A freeze dryer's stoppering unit is a frame that slides into the vacuum chamber, and this part ties the frame's two sides together at their upper front, where nothing else does. With the shelf's surface and the chamber's centreline as datum, each side ends at the front in a flange from 164 to 184 mm out and up to 189.5 mm high, with an M3 thread 171 mm out and 168 mm up. Containers up to 130 mm tall are loaded from the front and watched through a clear door, the platen's underside rests 148 mm up, and the door's sealing plane is 12 mm in front of the flanges. The bladder's force doesn't pass through this part, only handling loads do; it meets water vapour, and the yearly number is 300.

All that is asked is a tie that keeps two sheet-metal sides at their distance without getting in the way of loading or viewing. A flat strip does it, laser-cut from 3 mm stainless 304 and passivated, as it lives in water vapour.

The strip is 362 mm long and 41.5 mm high. Its lower edge is level with the resting platen, 148 mm above the shelf, so it takes nothing from the opening through which containers are loaded. Its upper edge is flush with the top of the sides. It thus uses the full height that is free there.

Two 3.6 mm holes, 342 mm apart and 10 mm from the ends, let M3 screws through to the threads in the flanges. One screw at each end is enough, because the strip only has to hold the spacing.

Being flat, it stands just 3 mm in front of the flanges, which leaves 9 mm to the door's sealing plane for the screw heads.

The model, in FreeCAD:

```python
"""Frame beam.

The shelf's surface is at z = 472, the chamber's centreline at x = 0 and the
front of the flanges at y = 0; the door lies toward -y.
"""

import FreeCAD as App
import Part
from FreeCAD import Vector

CLEAR3 = 3.6
CAGE_X = 184
CAGE_T = 3
CAGE_TOP = 661.5
POST_SCREW_X = 171
BEAM_SCREW = 640
PLATEN_Z = 620
FORE = Vector(0, -1, 0)

beam = Part.makeBox(
    2 * (CAGE_X - CAGE_T), CAGE_T, CAGE_TOP - PLATEN_Z,
    Vector(CAGE_T - CAGE_X, -CAGE_T, PLATEN_Z),
)
holes = [
    Part.makeCylinder(CLEAR3 / 2, CAGE_T, Vector(x, 0, BEAM_SCREW), FORE)
    for x in (-POST_SCREW_X, POST_SCREW_X)
]

result = beam.cut(holes)
Part.show(result)
```
